The presser foot of a sewing machine has a hinged sole, and this piece carries it on the presser bar. The bar is upright and 7.95 mm in diameter. Its lower end is 22 mm above the throat plate, and its back has a flat 2.5 mm behind the axis, 23 mm long, with an M3 thread 34 mm above the plate. The sole turns on a 2 mm pin, 5.5 mm above the plate and 15.5 mm in front of the bar's axis, between two cheeks 11.2 mm apart. The sole's upper face is 2.5 mm above the plate when it lies flat. It must be able to tip 10° toe up and 5° toe down, and no further. The foot presses with up to 60 N and must not twist on the bar, as the needle passes through a narrow slot. Operators change feet often. We make 400 machines a year.

One screw has to hold the foot and still stop it from twisting. So the upper part is a channel 8 mm wide that straddles the bar, with a 4 mm web against the flat and a 3.4 mm hole for the M3 screw. The screw clamps the web against the flat, and that stops the foot from turning round the bar, so the screw must be tight. The cheeks can't do this, as the bar is round between them, but they stop the foot from swinging on the screw.

I mill it from C45 bar, 11 mm wide to fit between the sole's cheeks, and blacken it. The pin's hole is reamed slightly under 2 mm, so the pin stays in the shank and the sole turns on it.

The underside is flat, 3 mm above the plate, and its ends are the stops. The nose lies 3.1 mm in front of the pin and meets the sole at 10° toe up; the heel, 5.8 mm behind it, meets it at 5° toe down. With 60 N on the pin, the thin cheeks just below the bar see about 30 N/mm², which is little for this steel.

The model, in FreeCAD:

```python
"""Foot shank.

x counts back from the needle, which is 23.5 mm in front of the bar's axis, y up from
the throat plate, and z across the shank from one side. PRESSER_Y lies along x here;
PRESSER_Z, FOOT_SCREW_Z and SHANK_Z lie along y.
"""

from math import cos, radians, sin

import FreeCAD as App
import Part
from FreeCAD import Vector

PIN_FIT = 0.01
BAR = 8
PRESSER_Y = 23.5
PRESSER_Z = 22
FOOT_SCREW_Z = 34
FOOT_FLAT = 2.5
SOLE_PIN = (8, 5.5)
SHANK_T = 11
SOLE_TILT = (-10, 5)  # stopped by the shank's nose and heel
SOLE_T = 2.5
SHANK_Z = 3


def shape(*corners):
    """A polygon, extruded to the shank's thickness; a third number rounds that corner."""
    points = [Vector(c[0], c[1], 0) for c in corners]
    body = Part.Face(Part.makePolygon(points + points[:1])).extrude(Vector(0, 0, SHANK_T))
    for corner in corners:
        if len(corner) > 2:
            middle = Vector(corner[0], corner[1], SHANK_T / 2)
            edge = min(body.Edges, key=lambda e: e.CenterOfMass.distanceToPoint(middle))
            body = body.makeFillet(corner[2], [edge])
    return body


def shank_side():
    (y, z), back = SOLE_PIN, PRESSER_Y + FOOT_FLAT + 4
    nose, heel = (y + (z - SOLE_T - (z - SHANK_Z) * cos(radians(a))) / sin(radians(a)) for a in SOLE_TILT)
    return shape((PRESSER_Y - 1, 44, 1), (PRESSER_Y - 1, 17.3, 2), (11.5, 8.2, 5.5), (nose, 8.2, 2.4), (nose, SHANK_Z), (heel, SHANK_Z), (21, 6.5, 6), (back, 16, 8), (back, 44, 1))


def make_foot_shank():
    seat = PRESSER_Y + FOOT_FLAT
    # straddles the bar, so that the foot can't swing on its screw
    channel = Part.makeBox(
        6, 50 - (PRESSER_Z - 3.2), BAR, Vector(seat - 6, PRESSER_Z - 3.2, (SHANK_T - BAR) / 2)
    )
    channel = channel.makeFillet(3.1, [e for e in channel.Edges if e.BoundBox.XLength > 1])
    pin_hole = Part.makeCylinder((2 - PIN_FIT) / 2, SHANK_T, Vector(*SOLE_PIN, 0))
    screw_hole = Part.makeCylinder(
        3.4 / 2, 4, Vector(seat, FOOT_SCREW_Z, SHANK_T / 2), Vector(1, 0, 0)
    )
    return shank_side().cut(channel).cut(pin_hole).cut(screw_hole)


result = make_foot_shank()
Part.show(result)
```
